Three fuses lie side by side, 43 mm apart, in a 600 V switch box. Upright insulating sheets are to stand between neighbouring phases at both ends of the fuses, and one design must serve all four places.
- Each sheet stands in a slot in a moulding, 8 mm deep, 1.8 mm wide at its top and 1.63 mm at its floor. In the slot's floor is a pocket 19.5 mm long and 6.5 mm deep, 1.5 mm wide at its mouth, with sides and ends that close in by 0.6 degrees each.
- Measure x from the pocket's start and height from the slot's floor. At the cable end, lugs and clips fill x -20 to 20. At the switch end, the clips fill x -1 to 20, and a wall stands at x 26.5.
- The fuse caps reach a height of 39.5 mm.
- Mounting screws lie beneath, so the sheets must come out by hand and go back without tools. In three of the four places a screw's well, 10.8 mm across, cuts through the pocket and leaves 8.7 mm of its length to grip.
- The air is dry. Yearly need: 6,000.

The sheet has to insulate, survive being pulled out and pushed back, and cost little at 6,000 a year. Vulcanised fibre, 1.5 mm thick, does this: it is tough, and a steel-rule die cuts it in one stroke. It takes up moisture, but the box is used dry.

The main panel is 46 x 42 mm. It runs from x -20 to 26, which spans the lugs and clips at the cable end and stays 0.5 mm short of the wall at the switch end. Its top is 2.5 mm above the fuse caps, so the short way across between phases is closed. The same height gives fingers something to hold.

A tongue 19 mm wide and 6 mm long projects below, from x 0.25 to 19.25. At 19.5 mm, the full length of the pocket's mouth, it would be too wide, as the pocket's ends close in: by up to 2 x 4.5 x tan 0.6° = 0.09 mm, just above its rounded corners.

The pocket is also too narrow. At 6 mm depth it has closed in to 1.5 - 2 x 6 x tan 0.6° = 1.37 mm, 0.13 mm less than the fibre. That is more than a hand can press home. The squeeze averages 0.063 mm, or 4%, which gives 21 MPa even if the fibre is as soft as 500 MPa across the sheet. Beside a screw's well the tongue has 19 - 10.8 = 8.2 mm to grip. On 8.2 x 6 mm each face bears 1.0 kN, and at a friction of 0.2 the push is 410 N.

The mouldings' designer is therefore asked for pockets 1.63 mm wide at the mouth and 1.33 mm at 6 mm depth. Their length and depth can stay. Fibre of 1.4 to 1.6 mm then wedges by hand, 0.6 to 4.6 mm down, and needs no screw or glue. The sheet may stand up to 5.4 mm higher, and the 8 mm slot still keeps it upright. All outer corners are rounded, which helps the tongue find its pocket.

CAD program (build123d, mm):

```python
"""Barrier, lying flat. x starts at the panel's edge, 20 before the pocket's start; y is the height from the slot's floor."""

from build123d import *

SHEET = 1.5
BARRIER = (46, 42)
TONGUE_X, TONGUE_L = (20.25, 39.25), 6  # 0.25 short of either end of the pocket's mouth


def outline(*points):
    """A face through (x, y) or (x, y, corner radius)."""
    with BuildSketch() as face:
        Polygon(*[p[:2] for p in points])
        for x, y, r in (p for p in points if len(p) == 3):
            fillet(face.vertices().sort_by_distance((x, y, 0))[0], r)
    return face.face()


def panel(x0, x1, y0, y1, *radius):
    (x0, x1), (y0, y1) = sorted((x0, x1)), sorted((y0, y1))
    return outline(*[(x, y, *radius) for x, y in ((x0, y0), (x1, y0), (x1, y1), (x0, y1))])


def pad(faces, z0, z1, taper=0, mode=Mode.ADD):
    """Extrudes faces from z0 to z1 in the part being built; with a taper they narrow toward z1."""
    for face in faces if isinstance(faces, list) else faces.faces():
        solid = extrude(face, abs(z1 - z0), dir=(0, 0, 1), taper=taper, mode=Mode.PRIVATE)
        add(Pos(0, 0, z0) * (solid if z1 > z0 else solid.mirror(Plane.XY)), mode=mode)


with BuildPart() as barrier:
    pad([panel(0, BARRIER[0], 0, BARRIER[1], 2), panel(*TONGUE_X, -TONGUE_L, TONGUE_L, 1.5)], -SHEET / 2, SHEET / 2)

result = barrier.part
```
